A small box of cable splices on a motor needs its lid. Motors ship in pairs, and this lid also marks one of the two; 100,000 a year.

Datum: motor axis, and the box's rim as z = 0.

- The rim's outline runs from (15, 23.5) to (7.5, 35.5), across to (-7.5, 35.5) and down to (-15, 23.5) mm. Its sides point at the axis and end on an arc of 15.8 mm radius. Its wall is 1.1 mm.
- Three tongues inside that wall rise 1.3 mm.
- Walls between the splices rise 2.3 mm; the splices rise 2.1 mm.
- Wires lie with their centres on the rim: three of 3.3 mm through the outer edge at x = 0 and ±4.4 mm, three of 2.2 mm through each side at radii 18.8, 21.2 and 23.6 mm.
- Resin is poured in after closing.
- The partner's lid shows one opening along the outer edge and one along each side.
- Flame retardant.

Resin has to get in and air out, and the same openings can carry the mark. I cut three slots, 1.3 mm wide. One, 3.2 mm long, lies on the centreline near the hub and points at it. Two of 4 mm lie at x = ±9.6, y = 27 mm, turned 30 degrees. None follows the outer edge or the sides, so the lid can't be taken for its partner, even once filled.

The roof is 1.1 mm thick with its underside at 2.4 mm, 0.1 mm over the walls between the splices. The lid's own wall is 1.0 mm at the rim, so it slips over the tongues with 0.1 mm of play. Half of each wire opening is cut in its edge; the lid drops straight on after the wires are laid.

PA6-GF30 V0 is flame retardant and moulds well at these walls. The sides have 1 degree of draft.

The part in CadQuery (millimetres):

```python
"""Right junction cover. The box's rim lies at z = 5.5 here (WIRE_Z), not at z = 0."""

from math import atan2, cos, degrees, radians, sin
import cadquery as cq

BLOCK_TOP = 9
BLOCK_WALL = 1.1
BLOCK_HUB_R = 15.8
BLOCK_FRONT, BLOCK_CORNER = (7.5, 35.5), (15, 23.5)
BLOCK_SIDE = degrees(atan2(BLOCK_CORNER[1], BLOCK_CORNER[0]))
SLOT_W = 1.3
LEAD_D = 3.3
LEAD_PITCH = 4.4
BRANCH_D = 2.2
WIRE_Z = 5.5
BRANCH_R = (23.6, 21.2, 18.8)
COVER_PLAY = 0.1
BLOCK_SLOTS = {"left": (((0, 31), 0, 5.6), ((8, 21), BLOCK_SIDE, 6), ((-8, 21), -BLOCK_SIDE, 6)),
               "right": (((0, 19), 90, 3.2), ((9.6, 27), 30, 4), ((-9.6, 27), -30, 4))}  # centre, direction, length


def polar(r, angle, z=0):
    return cq.Vector(r * cos(radians(angle)), r * sin(radians(angle)), z)


def block_outline(inset=0):
    (fx, fy), (cx, cy) = BLOCK_FRONT, BLOCK_CORNER
    points = [(0, 0), (cx, cy), (fx, fy), (-fx, fy), (-cx, cy)]
    outline = cq.Wire.makePolygon([cq.Vector(x, y, 0) for x, y in points], close=True)
    if inset:
        outline = outline.offset2D(-inset, "intersection")[0]
    return cq.Sketch().face(outline).circle(BLOCK_HUB_R + inset, mode="s")


def wire_openings():
    """The openings in the block's walls: (plane on the wall with its z pointing out, width, height)."""
    leads = [(cq.Plane((k * LEAD_PITCH, BLOCK_FRONT[1], WIRE_Z), (1, 0, 0), (0, 1, 0)), LEAD_D + 0.1, LEAD_D + 0.1) for k in (-1, 0, 1)]
    return leads + [(cq.Plane(polar(BRANCH_R[1], angle, WIRE_Z), polar(1, angle), polar(1, angle + turn)), BRANCH_R[0] - BRANCH_R[2] + BRANCH_D + 0.2, BRANCH_D + 0.2)
                    for angle, turn in ((BLOCK_SIDE, -90), (180 - BLOCK_SIDE, 90))]


def cut_openings():
    for wall, wide, high in wire_openings():
        opening = cq.Workplane(wall)
        opening = opening.slot2D(wide, high) if wide > high else opening.circle(high / 2)
        yield opening.extrude(BLOCK_WALL + 0.1, both=True)


side = "right"

rim = cq.Workplane("XY", origin=(0, 0, WIRE_Z))
cover = rim.placeSketch(block_outline()).extrude(BLOCK_TOP - WIRE_Z, taper=1)
cover = cover.cut(
    rim.placeSketch(block_outline(BLOCK_WALL - COVER_PLAY)).extrude(BLOCK_TOP - BLOCK_WALL - WIRE_Z, taper=1)
)
for opening in cut_openings():
    cover = cover.cut(opening)

# slots through which the block is potted
for (x, y), angle, length in BLOCK_SLOTS[side]:
    slot = cq.Sketch().rect(length, SLOT_W).vertices().fillet(0.3).reset()
    cover = cover.cut(
        cq.Workplane("XY", origin=(x, y, BLOCK_TOP))
        .transformed(rotate=(0, 0, angle))
        .placeSketch(slot)
        .extrude(-BLOCK_WALL)
    )

result = cover
```
